This door closes the lower goods bay of a delivery robot and slides up 270 mm to open. Origin: on the ground under the robot's middle; x forward, z up, in mm, door shut.

- The bay's mouth is 287 wide, from z 312 to 573.
- The cabinet's rear is at x -245, bowed to a radius of 1,750, with corners of 75. The door follows that outline further in: the upper door's carrying frame passes 12 inside it, and the bay's frame lies 32 inside. At x -168 to -165 that frame has a flange on each side, out to y ±171.5.
- The upper door's lower edge is at z 578 when shut. No gap may show between the doors.
- A soft safety edge below ends at z 312 and must not be pressed by the shut door.
- A carrying frame has its rear face at x -221, with M3 screws at y ±75, z 429 and 499.
- Dark tracks start at x -160 on both sides.
- A trapped hand is pressed with up to 30 N at the lower edge.
- 3,000 a year; painted white like the cabinet.

The door has 20 mm of depth to move in, between the upper door's carrying frame and the bay's frame. I put its outer face 14 mm inside the cabinet's outline and its deepest edge at 24, which leaves 2 mm outside and 8 mm inside. At the sides, the lips pass the flanges of the bay's frame with about 2.4 mm.

It is moulded in ABS with a 3 mm wall. At 3,000 a year a mould pays for a curved skin, and ABS takes the paint. The leaf wraps both corners and ends at x -162. There its sides still lean about 6° to the direction of draw, so it leaves a plain mould without slides.

It is 302 mm high, from 313 to 615. The foot stays about 1 mm above the safety edge, and the head overlaps the upper door by about 35 mm. A lip along the top and the bottom, 10 mm deep overall, stiffens the leaf against a hand at its edge.

Four 8 mm bosses meet the carrying frame and take heat-set M3 inserts, so no screw shows outside.

The model, in build123d:

```python
"""Lower door. Here z = 0 is at half its height, 464 above the ground; x and y are as in the brief."""

import functools
import math
from build123d import *

LENGTH, WIDTH = 490, 416
BOW, CORNER = 1750, 75  # radii of the four sides and the four corners
BOW_SHIFT = 18  # each half of a side has its centre this far past the middle, for draft
WALL = 3
FAR = 300  # clear of the outline, for cutters
PANEL_REAR = -168
DOOR_STEP = 14
UPPER, LOWER = "upper", "lower"
DOOR_IN = {UPPER: 0, LOWER: DOOR_STEP}
DOOR_H = {UPPER: 353, LOWER: 302}
DOOR_EDGE = {UPPER: PANEL_REAR - 1.5, LOWER: PANEL_REAR + 6}
DOOR_LIP, DOOR_DRAFT = 10, 0.6
DOOR_BOSSES = [(y, z) for y in (-75, 75) for z in (-35, 35)]
YOKE_X = -233
YOKE_T = {UPPER: 3, LOWER: 2}
SIDES = (1, -1)


def tan(degrees):
    return math.tan(math.radians(degrees))


def side_y(x, inset=0):
    """Half width of the outline at x."""
    return WIDTH / 2 - BOW + math.sqrt((BOW - inset) ** 2 - (abs(x) + BOW_SHIFT) ** 2)


def end_x(y, inset=0):
    """Half length of the outline at y."""
    return LENGTH / 2 - BOW + math.sqrt((BOW - inset) ** 2 - y * y)


def corner_centre():
    x = y = 0
    for _ in range(10):
        x, y = end_x(y, CORNER), side_y(x, CORNER)
    return Vector(x, y)


@functools.cache
def plan(inset=0, z=0):
    """The outline: four bowed sides and four corner arcs."""
    centre, r = corner_centre(), CORNER - inset
    a = centre + (centre - Vector(LENGTH / 2 - BOW, 0)).normalized() * r
    b = centre + (centre - Vector(-BOW_SHIFT, WIDTH / 2 - BOW)).normalized() * r
    with BuildSketch() as outline:
        with BuildLine():
            RadiusArc(a, b, -r)
            RadiusArc(b, (0, side_y(0, inset)), inset - BOW)
            mirror(about=Plane.XZ)
            RadiusArc((a.X, -a.Y), a, inset - BOW)
            mirror(about=Plane.YZ)
        make_face()
    return Pos(0, 0, z) * outline.face()


@functools.cache
def hull(*rows):
    """A solid through the outline at rows of (z, inset)."""
    return Solid.make_loft([plan(inset, z).outer_wire() for z, inset in rows], ruled=True)


def column(inset, z0, z1):
    return Solid.extrude(plan(inset, z0), (0, 0, z1 - z0))


def block(x0=-FAR, x1=FAR, y0=-FAR, y1=FAR, z0=-1100, z1=1100):
    (x0, x1), (y0, y1) = sorted((x0, x1)), sorted((y0, y1))
    return Solid.make_box(x1 - x0, y1 - y0, z1 - z0, Plane((x0, y0, z0)))


def peg(at, way, d, length, draft=0):
    """A round pin from at along way; with draft it widens as it goes."""
    plane = Plane(at, z_dir=way)
    if draft:
        return Solid.make_cone(d / 2, d / 2 + length * tan(draft), length, plane)
    return Solid.make_cylinder(d / 2, length, plane)


which = LOWER

inset, h = DOOR_IN[which], DOOR_H[which] / 2
with BuildPart() as leaf:
    add(column(inset, -h - 5, h + 5))
    for way in SIDES:  # draft on the top and the bottom
        split(bisect_by=Plane((DOOR_EDGE[which], 0, way * h), z_dir=(-tan(DOOR_DRAFT), 0, way)), keep=Keep.BOTTOM)
    fillet(leaf.faces().filter_by(GeomType.PLANE).edges(), 1.5)
    lip = inset + DOOR_LIP
    add(hull((-h - 1, lip), (2.4 - h, lip), (4 - h, inset + WALL), (h - 4, inset + WALL), (h - 2.4, lip), (h + 1, lip)), mode=Mode.SUBTRACT)
    add(block(x0=DOOR_EDGE[which]), mode=Mode.SUBTRACT)
    seat = YOKE_X - YOKE_T[which] + inset
    for y, z in DOOR_BOSSES:  # for M3 heat-set inserts
        add(peg((seat, y, z), (-1, 0, 0), 8, 6.5, 1))
        add(peg((seat, y, z), (-1, 0, 0), 4, 8.3 - YOKE_T[which]), mode=Mode.SUBTRACT)

result = leaf.part
```
